Beside a manipulator's column a cable chain stands in a loop with its bend on top, and this post backs it. Datum: the column's axis on the disc that it stands on; x right, y rearwards, z up.
- It bears on the rear faces, at y 56, of two column blocks that reach to x 21 and stand at z 0 to 30 and 448 to 478: M4 threads at x 15, z 8, 22, 456 and 470.
- Chain: 25 wide, centred at x 44, its back on the same plane; fixed end with M3 threads at x 37 and 51, z 60.
- Tubes and leads must pass through below z 48 to enter the chain.
- Two cable clips on the rear face need M3 threads at (51.5, 100) and (90, 362).
- The lift's carriage sweeps out to x 20 and y 58 between z 39 and 429.
- A junction box stands on the disc to the right of the post, from x 67 and up to z 21.
- A student may push it rearwards with 100 N at mid-height.
- 100 a year.

Both blocks and the chain's back lie on one plane, so it can be a flat plate, laser-cut from 5052 with no bend.

The push decides the thickness. The spine is 25 wide and free for 418 mm between the blocks. With ends taken as hinged, the moment is 100 x 418 / 4 = 10.5 N m. At 6.35 mm the section modulus is 168 mm³ and the stress 62 MPa. At 3 mm it would be about 280 MPa, and the sheet would stay bent.

The spine stands behind the chain, from x 31.5, and nothing comes nearer the carriage than x 22. Only at the two blocks do tabs reach in to x 8 for the four screws. The foot widens to 44, because a 25 x 30 window for tubes and leads goes through it. An ear at z 362 carries the upper clip.

The clip holes are drilled and tapped. All outer edges are broken on the mill before powder coating, since hands will find them, and so are the window's on both faces, where tubes and leads would chafe.

The part in OpenSCAD (millimetres):

```openscad
// Chain post.
//
// A flat spine behind the chain, screwed to foot block and head block; tubes and leads leave by the window in its foot.
//
// Drawn lying on its rear face: x is the brief's x, y is the brief's z, and z runs forwards from the brief's y 62.35.

$fn = 96;

eps = 0.01;
SIDES = [-1, 1];
CLEARANCE_M3 = 3.4;
CLEARANCE_M4 = 4.5;
PLATE = 6.35;
BLOCK_H = 30;
HEAD_Z = 448;
BELL_Z = HEAD_Z + BLOCK_H;
CHAIN_X = 44;
CHAIN_W = 25;
CHAIN_ENDS = [48, 252];
CHAIN_HOLES = 7;
CHAIN_SCREW_IN = 12;
CHAIN_POST_BASE = [44, 52];
CHAIN_POST_WINDOW = [14, 44];
CHAIN_POST_TAB = 8;
CHAIN_POST_SCREW_X = 15;
CHAIN_POST_SCREW_ZS = [8, 22];
CLIP_HOLE = 12;
CLIP_SCREW = 3;
POST_CLIPS_AT = [[39.5, 100], [78, 362]];
POST_EAR = [96, 20];
CORNER = 3;

CHAIN_POST_SCREWS = [for (block = [0, HEAD_Z], z = CHAIN_POST_SCREW_ZS) [CHAIN_POST_SCREW_X, block + z]];
CHAIN_FOOT_SCREWS = [for (x = SIDES) [CHAIN_X + x * CHAIN_HOLES, CHAIN_ENDS[0] + CHAIN_SCREW_IN]];
CLIP_SCREWS = [for (p = POST_CLIPS_AT) [p[0] + CLIP_HOLE, p[1]]];

function about(size, middle = 0) = [middle - size / 2, middle + size / 2];

module holes(points, d) {
    for (p = points)
        translate([p[0], p[1], -eps])
            cylinder(d = d, h = PLATE + 2 * eps);
}

// Rounds the outer corners, then the inner ones
module round_corners(r) {
    offset(r = -r) offset(delta = r)
        offset(r = r) offset(delta = -r)
            children();
}

module outline() {
    height = CHAIN_POST_BASE[1];
    chain = about(CHAIN_W, CHAIN_X);
    left = chain[0];
    right = chain[1];
    wide = about(CHAIN_POST_BASE[0], CHAIN_X);
    wide_left = wide[0];
    wide_right = wide[1];
    taper = 20;
    ear = about(POST_EAR[1], POST_CLIPS_AT[1][1]);
    low = ear[0];
    high = ear[1];

    polygon([
        [CHAIN_POST_TAB, 1],
        [wide_right, 1],
        [wide_right, height],
        [right, height + taper],
        [right, low],
        [POST_EAR[0], low],
        [POST_EAR[0], high],
        [right, high],
        [right, BELL_Z - 1],
        [CHAIN_POST_TAB, BELL_Z - 1],
        [CHAIN_POST_TAB, HEAD_Z + 1],
        [wide_left, HEAD_Z + 1],
        [left, HEAD_Z - taper],
        [left, height + taper],
        [wide_left, height],
        [wide_left, BLOCK_H - 1],
        [CHAIN_POST_TAB, BLOCK_H - 1]
    ]);
}

module window() {
    sill = CHAIN_POST_WINDOW[0];
    lintel = CHAIN_POST_WINDOW[1];

    translate([CHAIN_X, (sill + lintel) / 2])
        offset(r = CORNER)
            square([CHAIN_W - 2 * CORNER, lintel - sill - 2 * CORNER], center = true);
}

module chain_post() {
    difference() {
        linear_extrude(PLATE)
            round_corners(CORNER) outline();
        translate([0, 0, -eps])
            linear_extrude(PLATE + 2 * eps)
                window();
        holes(CHAIN_POST_SCREWS, CLEARANCE_M4);
        holes(CHAIN_FOOT_SCREWS, CLEARANCE_M3);
        holes(CLIP_SCREWS, CLIP_SCREW);
    }
}

chain_post();
```
